- Job: keep compressed air out of the paint where an airbrush's head meets its body.
- Datum: the flat floor of the body's air chamber. A 2 mm paint hole opens at its centre.
- The head's rear face stops 1.6 mm from that floor. A spigot 2.6 mm in diameter stands on it, carries the paint through its bore and ends 0.1 mm short of the floor.
- Air openings in both faces come within 2.1 mm of the axis and must stay clear.
- Air outside the joint reaches 5 bar; the paint inside is at almost no pressure.
- The head is screwed in, so one face turns against the seal. It is removed for cleaning.
- Paints and lacquer thinner touch it constantly.
- 15,000 a year.

Lacquer thinner swells common rubbers, so this is a plain PTFE washer. PTFE is also slippery enough for the head to turn against it.

The hole is 2.6 mm, to sit on the spigot and stay centred. The outside is 4 mm: the air openings begin at 4.2 mm diameter, which leaves 0.1 mm a side before the squeeze, and a sealing face 0.7 mm wide.

Thickness does the sealing. At 1.8 mm in a 1.6 mm gap, the washer is squeezed by 0.2 mm, or 11%. The spigot fills its hole, so it spreads outwards, to about 4.14 mm, and still clears the air openings by 0.03 mm a side; a washer thicker than about 1.88 mm would reach them. PTFE springs back little, so the squeeze has to outlast the tolerances of three pieces; that needs checking on first parts.

It is turned and parted off from rod. With no lip or groove, it can go in either way round.

The part in CadQuery (millimetres):

```python
"""Paint seal."""

import cadquery as cq

HEAD_END = 7.6
RING_FLOOR = HEAD_END + 1.6
WASHER_SQUEEZE = 0.2
WASHER_D = 4
WASHER_T = RING_FLOOR - HEAD_END + WASHER_SQUEEZE
HEAD_SPIGOT_D = 2.6

result = (
    cq.Workplane("XY")
    .circle(WASHER_D / 2)
    .circle(HEAD_SPIGOT_D / 2)
    .extrude(WASHER_T)
)
```
